We need the lower half of a drone's cargo box: 20 a year, white, light, and fit for sun and wet grass. It carries 2.5 kg in a carton of 220 x 200 x 120 mm, which slides in from either end.

Take the middle of the seam with the upper half as datum. At the seam both halves are 336 mm across and 262 mm long, and rails bonded inside join them. The ground lies up to 130 mm below the seam when the drone stands. Both halves should have the same outer shape.

An upright cap closes each end, 131 mm from the middle; it is 308 mm wide at the seam and reaches 81 mm below it. A springy clip, 90 mm wide and 1.4 mm thick, runs from each cap's lower edge under the floor and hooks upward 109 mm from the middle. It has to swing down 2.5 mm to let go, also while the box stands on flat ground.

Twenty thin shells a year suit vacuum forming over one simple form. I choose ASA, which stands sunlight, with a 1.4 mm wall.

The shell is 100 mm deep. Its sides lean in by 37 mm over that depth, about 20 degrees, so it comes off the form easily, and the floor is still 248 mm wide between its rounded edges, enough for the carton. Edges are rounded by 10 mm, which keeps the wall from thinning there.

Over the last 19 mm at each end, floor and sides bevel inward to meet the smaller cap. The bevel also stiffens the open edge.

At each end the floor has a recess, 100 mm wide and 6 mm deep, with 30 degrees of draft. The clip lies in it with over 4 mm left to the ground, so its 2.5 mm of travel is free. Inside, about 193 mm of flat floor is left between the recesses, so the 200 mm carton rests on their edges. A routed slot, 97 x 6.5 mm, takes the hook; its outer edge, 109 mm from the middle, holds the cap. The seam and ends are trimmed 0.1 mm short, so the neighbours close without forcing.

CAD program (CadQuery, mm):

```python
"""Box bottom."""

import math
import cadquery as cq

BOX_HALF_L, BOX_FLOOR_L, BOX_HALF_H = 168, 131, 100
BOX_END, BOX_BEVEL_FROM, BOX_SIDE_BEVEL, BOX_EDGE_R, BOX_WALL, TRIM_GAP = 131, 112, 14, 10, 1.4, 0.1
BOX_SLOPE = (BOX_HALF_L - BOX_FLOOR_L) / BOX_HALF_H
SLOT_Y = 106
SLOT_L = 97
SLOT_W = 6.5
REBATE_W, REBATE_FROM, REBATE_H, REBATE_DRAFT = 100, 101, 6, 30  # the clip flexes in it while the box stands on its floor


def rebate_form(inset):
    grown = inset * math.tan(math.radians(45 - REBATE_DRAFT / 2))
    outline = cq.Sketch().rect(REBATE_W + 2 * grown, 60).vertices().fillet(5 + grown).reset()
    return (
        cq.Workplane("XY", origin=(0, REBATE_FROM - grown + 60 / 2, REBATE_H - BOX_HALF_H + inset))
        .placeSketch(outline)
        .extrude(-2 * REBATE_H, taper=-REBATE_DRAFT)
        .faces(">Z")
        .edges()
        .fillet(2 + inset)
    )


def box_form(inset):
    """The lower half's shape, run on past its seam and its ends, and inset from the outside."""
    bevel = BOX_SIDE_BEVEL / (BOX_END - BOX_BEVEL_FROM)
    faces = [((0, 0, -BOX_HALF_H), (0, 0, -1))]
    for s in (-1, 1):
        faces += [((s * BOX_HALF_L, 0, 0), (s, 0, -BOX_SLOPE)), ((0, s * BOX_BEVEL_FROM, -BOX_HALF_H), (0, s, -1))]
        faces += [((s * BOX_HALF_L, t * BOX_BEVEL_FROM, 0), (s, t * bevel, -BOX_SLOPE)) for t in (-1, 1)]
    core = cq.Workplane("XY").workplane(offset=30).rect(600, 600).extrude(-200)
    for point, outward in faces:
        outside = (
            cq.Workplane(cq.Plane(origin=point, normal=outward))
            .workplane(offset=-BOX_EDGE_R)
            .rect(2000, 2000)
            .extrude(1000)
        )
        core = core.cut(outside)
    form = core.union(core.shell(BOX_EDGE_R - inset, kind="arc"))
    rebate = rebate_form(inset)
    return form.cut(rebate).cut(rebate.rotate((0, 0, 0), (0, 0, 1), 180))


def box_shell():
    trim = (
        cq.Workplane("XY")
        .workplane(offset=-TRIM_GAP)
        .rect(3 * BOX_HALF_L, 2 * (BOX_END - TRIM_GAP))
        .extrude(-2 * BOX_HALF_H)
    )
    return box_form(0).cut(box_form(BOX_WALL)).intersect(trim)


def clip_slots():
    return (
        cq.Workplane("XY")
        .workplane(offset=-BOX_HALF_H)
        .pushPoints([(0, -SLOT_Y), (0, SLOT_Y)])
        .slot2D(SLOT_L, SLOT_W)
        .extrude(REBATE_H + 5)
    )


result = box_shell().cut(clip_slots())
```
